Under the toy drone hangs its lithium cell, and this part encloses it. Take z = 0 at the flat underside of the drone's body, down negative, y to the nose. The cell is 17 x 23 x 6 mm, centred, and lies against the body. It must not rattle or be pinched hard; a foam pad 10 x 16 x 1 mm is available. The body has two bosses, 3.2 mm across with 1.1 mm pilot holes, at y = ±14.8, ending at z = −4.7.

On the car the drone backs up to a cradle whose front face is at z = −7.8. For y above 6 this is a central fin 1.8 mm thick; below y = −6 it is a post 10 mm wide. Cradle arms pass at x = ±12. The drone must not go in with its nose reversed. The ground is at z = −13.8. Adults may change the cell. 100,000 a year.

The cover is an open ABS box, injection moulded, 19.6 x 36 mm and 7.7 mm deep, with walls of 1.05 mm. That leaves 2 mm to the cradle's arms and 0.1 mm to its face.

Inside, the floor is 0.65 mm below the cell. The 1 mm pad is squeezed by 35% there, which holds the cell without hard contact. The side walls clear it by at least 0.15 mm.

Two pads meet the body's bosses, and 1.4 mm tapping screws go through them, so the cell stays shut in but can be changed. The screw heads are sunk below the surface so that they don't touch the cradle.

Two ribs, 2.5 mm high, stand between y = 7.5 and 12.5 with a 3.6 mm gap. The right way up they straddle the 1.8 mm fin. Reversed, they land on the 10 mm post and keep the drone out. They still end 3.6 mm above the ground.

CAD program (CadQuery, mm):

```python
"""Cell cover. The underside of the drone's body is at FLOOR_Z here, so z = 0 lies 4.6 mm above it."""

import math
import cadquery as cq

DRAFT = math.tan(math.radians(1))
WALL = 0.9
FLOOR_Z = -4.6
SCREW_D = 1.4
BOX_W, BOX_LONG, BOX_Z, BOX_SCREW_Y, BOX_SEAT_Z, BOX_WALL = 19.6, 36, -12.3, 14.8, -9.3, 1.05
KEY_RIBS = (2.4, 7.5, 12.5, 2.5)  # x, two y and height of the ribs that straddle the fin; with the nose reversed they meet the cradle's post


def stack(w, h, r, *levels):
    """A drafted body on a rounded rectangle, through levels (z, inset)."""
    sections = [
        cq.Sketch()
        .rect(w - 2 * inset, h - 2 * inset)
        .vertices()
        .fillet(r - inset)
        .moved(cq.Location((0, 0, z)))
        for z, inset in levels
    ]
    return cq.Workplane("XY").placeSketch(*sections).loft(ruled=True)


def peg(d, z0, z1, x=0, y=0):
    """A round boss or core pin, d across at z0 and drafted towards z1."""
    height = z1 - z0
    cone = cq.Solid.makeCone(d / 2, d / 2 - height * DRAFT * 0.6, height, cq.Vector(x, y, z0), cq.Vector(0, 0, 1))
    return cq.Workplane(obj=cone)


cover = (
    stack(BOX_W, BOX_LONG, 3, (BOX_Z, 0.12), (FLOOR_Z, 0))
    .faces("<Z")
    .edges()
    .fillet(1.5)
    .cut(
        stack(
            BOX_W, BOX_LONG, 3,
            (BOX_Z + BOX_WALL, BOX_WALL + 0.6),
            (BOX_Z + BOX_WALL + 0.5, BOX_WALL + 0.1),
            (FLOOR_Z, BOX_WALL),
        )
    )
)

for y in (-BOX_SCREW_Y, BOX_SCREW_Y):
    cover = (
        cover.union(peg(5, BOX_Z + 0.7, BOX_SEAT_Z, 0, y))
        .cut(peg(3, BOX_Z, BOX_SEAT_Z - BOX_WALL, 0, y))
        .cut(peg(SCREW_D + 0.2, BOX_Z, BOX_SEAT_Z, 0, y))
    )

x, y0, y1, high = KEY_RIBS
rib = stack(WALL + 0.3, y1 - y0, 0.3, (BOX_Z - high, 0.05), (BOX_Z, 0))
for side in (-1, 1):
    cover = cover.union(rib.translate((side * x, (y0 + y1) / 2, 0)))

result = cover
```
